- Gear housing and suspension arm for a floor robot's right drive wheel.
- Datum: wheel axis, on the motor's mounting face; forward, up, outboard.
- Pivot: fixed 4 mm steel pin, ridged at its outboard end, 67 forward, 13.5 down. Its bracket's walls are 36.5 inboard and 15.2 outboard.
- Swing: 23° downward from a roof 19.05 above the axis. The roof is 1.8 thick and has a slot for the spring's plate, 8.6 to 12.8 outboard and 49.9 to 70.8 forward; from 66.5 forward it widens to 2.4 outboard, to let the switch's tongue through. The slot's rear end stops the swing. Over the wheel the roof rises in a hump, 33.5 in radius inside about the axis and clear from 17.4 inboard to 0.5 outboard.
- Wheel: 65 diameter, from 1 to 16 inboard, on a 10 × 19 × 5 bearing. Its outboard side is hollow, 50 across and clear to 8.7 inboard, round a 12.4 hub that ends at the bearing.
- Gears: 2 mm pins at 20.4 and 40 forward; largest tip radii 16.5, 15.9 and 12.3; 10.4 deep.
- Cover: 1.8 thick, on the open side 12.2 outboard; blind holes take the pins' outer ends. Three 2.2 thread-forming screws, 8 long: one 20.2 rearward at the axis's height, two 44 forward, 16.4 above and below.
- Motor: inboard, 55 forward; 6.5 boss, M2.5 threads 8.5 above and below.
- Spring: pulls rearward with 13 N at 67.5 forward, 27.5 up, 10.7 outboard.
- Drop switch: pressed by a point 68.9 forward, 30.1 up, 3 outboard.
- Load 20 N, peak torque 0.8 N m; hair and dust.
- 60,000 a year.

Making the gear case itself the arm keeps motor, gears and wheel in one piece, so the tooth distances never change as it swings. It is an ABS moulding, open outboard for the gears, with a 1.8 mm floor and 1.6 mm side walls.

The pivot decides whether the wheel stands straight. Its tube reaches from wall to wall of the bracket, and the wheel's plane falls within the close-fitting bore. A moulded bore that long needs draft and would be loose at one end, so it is cored small and drilled to 4.1 mm over 35 mm. With 0.1 mm of play the arm tips by 0.16°. Further out the bore widens to clear the pin's ridges.

A ring 5 mm long holds the bearing, 4 mm of it within the wheel's width. The plate above the pivot takes the spring's hook in a 2.4 mm hole, and its tongue works the drop switch.

The part in FreeCAD (millimetres):

```python
"""Right wheel arm.

x runs outboard from the robot's middle, y forward from the wheel's axis, z up from the floor; the brief's datum lies at (119, 0, 32.5).
"""

import math
import FreeCAD as App
import Part
from FreeCAD import Vector

THIN = 1.8
DRAFT, STEEP, SEAT_DRAFT = 0.7, 1.2, 0.8  # usual; on short round walls; in bores that grip
SMALL_BOSS = 5
SMALL_PILOT = 1.75


def polar(centre, radius, angle):
    return centre[0] + radius * math.cos(math.radians(angle)), centre[1] + radius * math.sin(math.radians(angle))


WHEEL_D = 65
AXLE = (0, WHEEL_D / 2)
WHEEL_STAGES = [(0.8, 11, 40), (0.7, 12, 44), (0.5, 12, 48)]  # module, pinion, wheel; from the axle to the motor
GEAR_2, GEAR_1, WHEEL_MOTOR = [(sum(m * (a + b) / 2 for m, a, b in WHEEL_STAGES[:k]), WHEEL_D / 2) for k in (1, 2, 3)]
ARM_PIVOT = (67, 19)
CASE_X0 = 119
CASE_FLOOR = 120.8
CASE_X1 = 131.2
CASE_CIRCLES = [(AXLE, 19), (GEAR_2, 18.3), (WHEEL_MOTOR, 13.6)]
CASE_SCREWS = [(-20.2, AXLE[1]), (44, 48.9), (44, 16.1)]
HOUSING_X0 = 80.7
HOUSING_X1 = 136
HOOK = (67.5, 60)
HOOK_X = 129.7
PUSHER = (HOOK[0] + 1.4, HOOK[1] + 2.6)
PUSHER_X = 122
GEAR_PIN_X = 116.5


def outline(points, x):
    """A flat outline through the (y, z) points, at x."""
    corners = [Vector(x, y, z) for y, z in points]
    return Part.makePolygon(corners + corners[:1])


def rect(y0, y1, z0, z1, x, inset=0):
    y0, y1, z0, z1 = y0 + inset, y1 - inset, z0 + inset, z1 - inset
    return outline([(y0, z0), (y1, z0), (y1, z1), (y0, z1)], x)


def hull(circles, x, inset=0):
    """The outline of a band laid round a row of circles."""
    loop = [(c, r - inset) for c, r in (*circles, *circles[-2:0:-1])]
    normals = []
    for (a, ra), (b, rb) in zip(loop, loop[1:] + loop[:1]):
        normals.append(math.degrees(math.atan2(b[1] - a[1], b[0] - a[0]) - math.acos((ra - rb) / math.dist(a, b))))
    edges = []
    for k, (centre, r) in enumerate(loop):
        start, sweep = normals[k - 1], (normals[k] - normals[k - 1]) % 360
        first, middle, last = [Vector(x, *polar(centre, r, start + sweep * t)) for t in (0, 0.5, 1)]
        following = Vector(x, *polar(*loop[(k + 1) % len(loop)], normals[k]))
        edges.append(Part.Arc(first, middle, last).toShape())
        edges.append(Part.LineSegment(last, following).toShape())
    return Part.Wire(edges)


def strip(start, length, angle, width, x, inset=0):
    """The outline of a straight rib."""
    a, b = polar(start, inset, angle), polar(start, length - inset, angle)
    half = width / 2 - inset
    return outline([polar(a, half, angle - 90), polar(b, half, angle - 90),
                    polar(b, half, angle + 90), polar(a, half, angle + 90)], x)


def prism(profile, sizes, start, end, draft=DRAFT):
    """The outline drawn from start to end; it narrows on its way by the draft."""
    inset = abs(end - start) * math.tan(math.radians(draft))
    return Part.makeLoft([profile(*sizes, start), profile(*sizes, end, inset)], True, True)


def discs(centres, d, start, end, draft=DRAFT):
    """Round bodies along x that narrow from start to end by the draft."""
    height = abs(end - start)
    way = Vector(1 if end > start else -1, 0, 0)
    r_end = d / 2 - height * math.tan(math.radians(draft))
    if draft == 0:
        return [Part.makeCylinder(d / 2, height, Vector(start, *c), way) for c in centres]
    return [Part.makeCone(d / 2, r_end, height, Vector(start, *c), way) for c in centres]


def hole(centres, d, start, end):
    """Straight holes."""
    return discs(centres, d, start, end, 0)


HOOK_PLATE = [(HOOK[0] - 8, AXLE[1] + 12), (HOOK[0] + 0.3, AXLE[1] + 3), (HOOK[0] + 2.8, HOOK[1] - 8), (HOOK[0] + 2.8, HOOK[1] + 2.6),
              (HOOK[0] - 2.8, HOOK[1] + 2.6), (HOOK[0] - 2.8, HOOK[1] - 4)]


def motor_screws(centre, half, turn):
    return [polar(centre, half, turn + a) for a in (90, 270)]


PIVOT_BORE, PIVOT_END, PIVOT_LAND = 4.1, HOUSING_X0 + THIN + 0.4, 118  # the bore is straight between these two x, and widens beyond the second to clear the ridges of the pin


def make_right_wheel_arm():
    """The gear case, which is also the arm."""
    arm = prism(hull, [CASE_CIRCLES], CASE_X1, CASE_X0)
    pads = discs(CASE_SCREWS, SMALL_BOSS, CASE_X1, CASE_X0)
    pads.append(Part.Face(outline(HOOK_PLATE, HOOK_X - 1.5)).extrude(Vector(CASE_X1 - HOOK_X + 1.5, 0, 0)))
    pads.append(prism(rect, [PUSHER[0], HOOK[0] + 2.8, PUSHER[1] - 5, PUSHER[1]], HOOK_X - 1.5, PUSHER_X))  # it works the drop switch
    pads += discs([GEAR_1, GEAR_2], 4.8, CASE_X0, GEAR_PIN_X - 1.2, STEEP)
    pads += discs([ARM_PIVOT], 8.2, CASE_X1, PIVOT_END, SEAT_DRAFT)
    pads += discs([ARM_PIVOT], 7, CASE_X1, HOUSING_X1 - THIN - 0.4, 2)
    pads.append(prism(strip, [ARM_PIVOT, 6, 131, 4], CASE_X1, CASE_X0))
    pads += discs([AXLE], 23, CASE_X0, CASE_X0 - 5, STEEP)
    arm = arm.multiFuse(pads).removeSplitter()

    pockets = [prism(hull, [[(c, r - 1.6) for c, r in CASE_CIRCLES]], CASE_X1, CASE_FLOOR)]
    pockets += discs([AXLE], 19.05, CASE_X0 - 5, CASE_X0, SEAT_DRAFT)  # seat of the 6800 bearing, which gear and wheel shut in
    pockets += discs([AXLE], 16.6, CASE_X0, CASE_FLOOR, 2)
    pockets += hole([GEAR_1, GEAR_2], 1.97, GEAR_PIN_X, CASE_FLOOR)  # blind, like those of the cover: the pins are shut in
    pockets += hole([WHEEL_MOTOR], 6.6, CASE_X0, CASE_FLOOR)
    pockets += hole(motor_screws(WHEEL_MOTOR, 8.5, 0), 2.8, CASE_X0, CASE_FLOOR)
    pockets += hole([HOOK], 2.4, HOOK_X - 1.5, CASE_X1)
    pockets += discs(CASE_SCREWS, SMALL_PILOT, CASE_X1, CASE_X0 + 2)
    pockets += discs([ARM_PIVOT], PIVOT_BORE, PIVOT_LAND, HOUSING_X1, -SEAT_DRAFT)
    pockets += hole([ARM_PIVOT], PIVOT_BORE, PIVOT_END, PIVOT_LAND)
    for pocket in pockets:
        arm = arm.cut(pocket)
    return arm.removeSplitter()


result = make_right_wheel_arm()
Part.show(result)
```
